We need the guard over a mower's blade disc. It moves with the motor. Datum: motor axis, underside of the motor's cup, z up.

The cup is 63 mm across and straight-sided above z = 0; four M4 screws reach its motor at radius 24, on the diagonals. Below turn a hub (18 mm neck, then a 34 mm flange from -4.5 down), a disc of radius 76 with its highest bosses at -6, and blades at about -16.6 that can swing out to radius 91.

Two casters ahead sweep circles of 50 mm radius about points 130 forward and 74 to each side. Beyond radius 55 nothing may rise above +2. At the lowest cut the ground is at -36.

Grass must reach the blades from the front, fingers must not. The mower can shove it against roots with 75 N, and it should then ride over them. Wet clippings everywhere. 30,000 yearly.

The casters come to within about 100 mm of the axis and the blades reach 91, so the wall has to fit between. I set its outside at radius 98 and its thickness near 3 mm, which leaves over 3 mm to a swung blade. Its foot ends at -20.5, about 4 mm below the blades and 16 above the ground at the lowest cut.

Toward the nose twenty-two slots, 3.8 mm wide at the foot, let grass through; what meets a tooth instead bends under the foot and should spring up again behind it. Wet clippings can clog slots so narrow, and then all the grass has to go under the foot, so the cut must be tried on a wet lawn before the mould is made. The teeth between the slots would be weak cantilevers, so each has a gusset inside, kept above the blades. Of ten sloping skids, six reach 20 mm out and turn a shove into lift. The four beside the casters have room for only 6 or 7 mm, so they stand at over 70 degrees. At a friction of 0.3 they make less than 4 N of lift from 75 N, too little for the head's weight of 8 N. A long root also meets the other skids, but a stub that meets only these, or comes between two skids against an upright tooth, stops the mower, and it must back off.

The slots are so narrow to keep fingers out. A swung blade passes 7 mm behind the wall's outside; so near, ISO 13857 allows slots of 4 mm at most, and gaps of 12 mm would let a finger through to the blades. Even with the slots a finger can go under the foot, 16 mm or more above the ground, and touch the blades 4 mm higher. This guard cannot close that way, since its foot must clear the ground, so the mower's body has to keep hands away from there.

The roof is 2.5 mm thick and held by the motor's own four screws. A 12 mm collar centres it on the cup. A ring round the hub's flange, with a 1 mm gap and 2 mm of overlap, keeps clippings from the shaft.

Glass-filled polypropylene is stiff and takes up no water. Everything draws along the axis, so the mould needs no slides.

CAD program (build123d, mm):

```python
"""Shield. Guard over the disc, with a comb toward the nose, a labyrinth ring round the hub and a collar that centres it on the cup.
Each tooth has a gusset above the blades, and skids help it over roots.
The nose points to -x. The underside of the motor's cup, the brief's z = 0, lies here at z = CUP_Z = 84.5."""

import math
from build123d import *

MOTOR_BOLT_R = 24
CUP_R = 32
CUP_Z = 84.5
SHIELD_R, SHIELD_Z, SHIELD_FOOT, COMB, COMB_PITCH, COMB_GAP = 98, 82, 64, 22, 6, 3.8  # so near the blades, slots over 4 wide would let fingers in
SKIDS = {6: 20, 18: 6, 42: 7, 54: 20, 66: 20}  # a tooth's angle from the nose: how far its skid reaches out, clear of the swinging casters
UP = Vector(0, 0, 1)


def slope(degrees):
    return math.tan(math.radians(degrees))


def polar(r, degrees):
    return r * math.cos(math.radians(degrees)), r * math.sin(math.radians(degrees))


def ring_of(r, count, start=0):
    return [polar(r, start + 360 * k / count) for k in range(count)]


def box(x0, x1, y0, y1, r=0):
    return [(x0, y0, r), (x1, y0, r), (x1, y1, r), (x0, y1, r)]


def outline(corners, z=0, grow=0):
    """A level wire through corners (x, y, radius), moved outward by grow."""
    spots = [Vector(c[0], c[1], z) for c in corners]
    hand = math.copysign(1, sum(a.cross(b).Z for a, b in zip(spots, spots[1:] + spots[:1])))
    bends = []
    for k, spot in enumerate(spots):
        come, go = (spot - spots[k - 1]).normalized(), (spots[(k + 1) % len(spots)] - spot).normalized()
        spot += (come + go).cross(UP) * (hand * grow / (1 + come.dot(go)))
        if len(corners[k]) < 3 or not corners[k][2]:
            bends.append([spot])
            continue
        r, half = max(corners[k][2] + grow * hand * math.copysign(1, come.cross(go).Z), 0.3), math.acos(come.dot(go)) / 2
        bends.append([spot - come * r * math.tan(half), spot + (go - come).normalized() * (r / math.cos(half) - r), spot + go * r * math.tan(half)])
    edges = []
    for bend, after in zip(bends, bends[1:] + bends[:1]):
        if len(bend) == 3:
            edges.append(Edge.make_three_point_arc(*bend))
        edges.append(Edge.make_line(bend[-1], after[0]))
    return Wire(edges)


def stack(corners, *levels, on=Plane.XY):
    """The outline lofted through levels (height, grow)."""
    return Solid.make_loft([on * outline(corners, z, grow) for z, grow in levels], ruled=True)


def drafted(corners, z0, z1, draft=1.0, grow=0, on=Plane.XY):
    """The outline drawn from z0 to z1, narrowing by the draft."""
    return stack(corners, (z0, grow), (z1, grow - abs(z1 - z0) * slope(draft)), on=on)


def peg(at, d, z0, z1, draft=0.6, on=Plane.XY):
    """A round boss or core pin, d across at z0, narrowing toward z1."""
    seat = Plane(on.from_local_coords((at[0], at[1], z0)), x_dir=on.x_dir, z_dir=on.z_dir * (z1 - z0))
    return Solid.make_cone(d / 2, d / 2 - abs(z1 - z0) * slope(draft), abs(z1 - z0), seat) if draft else Solid.make_cylinder(d / 2, abs(z1 - z0), seat)


def turned(profile, at=(0, 0), arc=360, start=0):
    """The corners (r, z, radius) revolved about an upright axis."""
    return Pos(*at) * Rot(0, 0, start) * Solid.revolve(Face(Plane.XZ * outline(profile)), arc, Axis.Z)


def side_plane(side):
    """Sketches in x and z; heights are y on that side."""
    return Plane.XZ if side < 0 else Plane((0, 0, 0), x_dir=(1, 0, 0), z_dir=(0, 1, 0))


def across(corners, side, *levels):
    """Corners (x, z, radius) lofted along y through levels (distance from the middle, grow), on one side."""
    return stack([(x, -side * z, *rest) for x, z, *rest in corners], *levels, on=side_plane(side))


collar, r = CUP_Z + 12, SHIELD_R
web = lambda corners, z0, z1, t: across(corners, -1, (-t, 0), (t, 0)) & drafted(box(0, 2 * r, -t / 2, t / 2), z0, z1)
gusset = web([(r - 16, SHIELD_Z + 0.5), (r - 2.5, SHIELD_FOOT + 6), (r - 2.5, SHIELD_Z + 0.5)], SHIELD_Z + 0.5, SHIELD_FOOT, 2.4)
skid = lambda reach: web([(r - 2, SHIELD_FOOT), (r + 0.5, SHIELD_FOOT), (r + reach, CUP_Z - 2), (r + reach - 0.1, CUP_Z), (r - 6, CUP_Z), (r - 2.5, SHIELD_Z)], SHIELD_FOOT, CUP_Z, 3.2)
with BuildPart() as shield:
    add(turned([(10, SHIELD_Z), (17.9, SHIELD_Z), (18, SHIELD_Z - 4), (19.7, SHIELD_Z - 4), (19.8, SHIELD_Z), (r - 3.6, SHIELD_Z, 2), (r - 3, SHIELD_FOOT), (r, SHIELD_FOOT),
                (r - 0.6, CUP_Z, 4.5), (CUP_R + 3, CUP_Z), (CUP_R + 2.8, collar), (CUP_R + 0.2, collar), (CUP_R - 0.1, CUP_Z), (10.1, CUP_Z)]))
    half = COMB_GAP / 2
    gap = drafted([(-half, SHIELD_FOOT - 1), (half, SHIELD_FOOT - 1), (half - 0.25, SHIELD_Z - 5, 1.5), (0.25 - half, SHIELD_Z - 5, 1.5)], r - 6, r + 1, 0, on=Plane.YZ)
    add([Rot(0, 0, 180 + COMB_PITCH * (k - (COMB - 1) / 2)) * gap for k in range(COMB)], mode=Mode.SUBTRACT)
    add([Rot(0, 0, 180 + COMB_PITCH * (k - COMB / 2)) * gusset for k in range(COMB + 1)])
    add([Rot(0, 0, 180 + side * angle) * skid(reach) for angle, reach in SKIDS.items() for side in (-1, 1)])
    add([peg(p, 4.4, SHIELD_Z, CUP_Z, 0) for p in ring_of(MOTOR_BOLT_R, 4, 45)], mode=Mode.SUBTRACT)

result = shield.part
```
